Below the water tanks of a floor scrubber, a control board, fuses and a contactor are mounted on an upright panel. Water that drips from above must not reach them.

Datum: the panel's front face (x outward), its middle (y rearward) and the floor under it (z up).

- The panel is 150 mm long. Its top flange is flat at z 318, reaches from x −4 to 26 and has M4 threads at x 19, y ±55.
- Hose sockets stand from x 143 outward. The tank above begins at z 330, and a wall stands at y 95.
- Cables leave at both ends and, as far out as x 134, below z 50.
- Drips also fall at the rear end, through a gap behind the tank.
- The electronics need moving air.
- The cover comes off for service.
- 300 a year.

Drips come from above, so this needs a roof and one long side, not a box. I bend it from 1.5 mm 5052 aluminium, which takes tight bends and does not rust; anodising finishes it.

The roof lies on the panel's flange and reaches out to x 135.5, which leaves 7.5 mm to the hose sockets. There it turns down to z 55, so the cables slip out beneath. It is 160 mm long, enough to overhang the 150 mm panel at both ends.

At the rear, where water also falls, a flap hangs 30 mm down. It sheds the drips and still leaves the cables and the air a way out below. The front end stays open.

Two 4.5 mm holes match the flange's M4 threads, so two screws free the hood.

The model, in CadQuery:

```python
"""Board hood. Keeps what drips from the tanks off the board, the fuses and the contactor.

X and y are the brief's; z counts from 280 below the floor, so the flange's top at z 318 is 598 here.
"""

import cadquery as cq

CLEARANCE = {3: 3.4, 4: 4.5, 5: 5.5, 6: 6.6, 8: 9, 10: 11}
BOARD_PANEL = 4
BOARD_PANEL_TOP = 598
DRIP_HOOD, DRIP_REACH, DRIP_Z, DRIP_ENDS, DRIP_SCREWS = 1.5, 134, 335, (-84, 76), [(19, -55), (19, 55)]


def strip(plane, start, bend, bottom, thickness):
    """The section of sheet that runs level from start and turns down at bend; the sizes are its inside."""
    top, radius = BOARD_PANEL_TOP, 2 * thickness
    return (
        plane.moveTo(start, top)
        .lineTo(bend - radius, top)
        .tangentArcPoint((bend, top - radius), relative=False)
        .lineTo(bend, bottom)
        .lineTo(bend + thickness, bottom)
        .lineTo(bend + thickness, top - radius)
        .tangentArcPoint((bend - radius, top + thickness), relative=False)
        .lineTo(start, top + thickness)
        .close()
    )


y0, y1 = DRIP_ENDS
roof = strip(
    cq.Workplane("XZ", origin=(0, y0, 0)), -BOARD_PANEL, DRIP_REACH, DRIP_Z, DRIP_HOOD
).extrude(-(y1 - y0))
flap = strip(
    cq.Workplane("YZ"), y1 - 10, y1 + 4, BOARD_PANEL_TOP - 30, DRIP_HOOD
).extrude(DRIP_REACH - 8)
holes = (
    cq.Workplane("XY", origin=(0, 0, BOARD_PANEL_TOP))
    .pushPoints(DRIP_SCREWS)
    .circle(CLEARANCE[4] / 2)
    .extrude(DRIP_HOOD)
)

result = roof.union(flap).cut(holes)
```
